Behind the shoulder of a welding robot, a cast deck holds the cable harness. It needs a lid that can be taken off for service. Positions are x forward / y left in mm from the robot's vertical axis.

1. The deck's flat top has corners at -170/±182 and -70/±182 (radius 20), a rear point at -254/0 rounded to 240, and a hollow front edge with its corner at -92/0, rounded to 300. Its rim is 16 mm wide.
2. M5 threads in the rim: -164/±171, -205/±84, -89/±82, -83/±170, -221/0, -98/0, -148/-173, -84/-142.
3. Four motor leads leave through an M32 gland at -125/80.
4. A guard for these leads stands on the lid, over M5 threads at -189/120 and -178/144.
5. Spatter and grinding dust fall on it. It carries only the leads and their guard.
6. Yearly need: 4,000.

Nothing here needs depth, so a flat plate does the job: 2 mm DC01 sheet, laser-cut and painted. Steel stands up to spatter, and along the rim no two neighbouring screws are more than 97 mm apart, which keeps a thin sheet down.

The outline follows the deck's, 1 mm inside it all round, so a casting that comes out slightly small doesn't leave a sharp sheet edge overhanging. The edge is deburred because hands lift it off.

There are twelve 5.5 mm holes for the rim screws, and two more where the guard's screws pass through the lid into the deck. Those two clamp guard and lid together, so the guard needs no threads in thin sheet. The gland sits in a 32.5 mm hole, held by its own nut underneath.

The part in CadQuery (millimetres):

```python
"""Deck cover."""

import math
import cadquery as cq

CLEARANCE = {3: 3.4, 4: 4.5, 5: 5.5, 6: 6.6, 8: 9, 10: 11, 16: 18}
DECK_HALF = 182
SHEET = 2
GLAND_AT = (-125, 80)
GUARD_AT = (-150, 132)
GUARD_HOLES = ((-39, -12), (-28, 12))


def polar(radius, angle, x=0, y=0):
    return x + radius * math.cos(math.radians(angle)), y + radius * math.sin(math.radians(angle))


def corners(points):
    """The arcs (x, y, radius) that round the corners (x, y, radius) of an anticlockwise polygon; a hollow one has a negative radius."""
    arcs = []
    for before, (x, y, radius), after in zip(points[-1:] + points[:-1], points, points[1:] + points[:1]):
        a = (cq.Vector(x, y) - cq.Vector(*before[:2])).normalized()
        b = (cq.Vector(*after[:2]) - cq.Vector(x, y)).normalized()
        radius = math.copysign(radius, a.cross(b).z)
        reach = radius / (1 + a.dot(b))
        arcs.append((x - (a.y + b.y) * reach, y + (a.x + b.x) * reach, radius))
    return arcs


def inset(arcs, by):
    return [(x, y, radius - by) for x, y, radius in arcs]


def tangents(arcs):
    """The straight from each arc to the next, as (start, end, heading)."""
    lines = []
    for (x0, y0, r0), (x1, y1, r1) in zip(arcs, arcs[1:] + arcs[:1]):
        heading = math.degrees(math.atan2(y1 - y0, x1 - x0) - math.asin((r1 - r0) / math.hypot(x1 - x0, y1 - y0)))
        lines.append((polar(r0, heading - 90, x0, y0), polar(r1, heading - 90, x1, y1), heading))
    return lines


def contour(arcs):
    """The outline of a band wrapped round the arcs."""
    lines = tangents(arcs)
    outline = cq.Workplane("XY").moveTo(*lines[-1][1])
    for (x, y, radius), before, line in zip(arcs, lines[-1:] + lines[:-1], lines):
        sweep = (line[2] - before[2]) % 360 - (360 if radius < 0 else 0)
        middle = polar(radius, before[2] - 90 + sweep / 2, x, y)
        outline = outline.threePointArc(middle, line[0]).lineTo(*line[1])
    return outline.close()


DECK = corners([(-170, -DECK_HALF, 20), (-70, -DECK_HALF, 20), (-92, 0, 300), (-70, DECK_HALF, 20), (-170, DECK_HALF, 20), (-254, 0, 240)])
DECK_SCREWS = [(x, side * y) for x, y in ((-164, 171), (-205, 84), (-89, 82), (-83, 170)) for side in (-1, 1)] + [(-221, 0), (-98, 0), (-148, -173), (-84, -142)]
GLAND_HOLE = 32.5  # M32 cable gland


def deck_cover():
    guard_screws = [(GUARD_AT[0] + x, GUARD_AT[1] + y) for x, y in GUARD_HOLES]
    return (
        contour(inset(DECK, 1))
        .pushPoints(DECK_SCREWS + guard_screws)
        .circle(CLEARANCE[5] / 2)
        .pushPoints([GLAND_AT])
        .circle(GLAND_HOLE / 2)
        .extrude(SHEET)
    )


result = deck_cover()
```
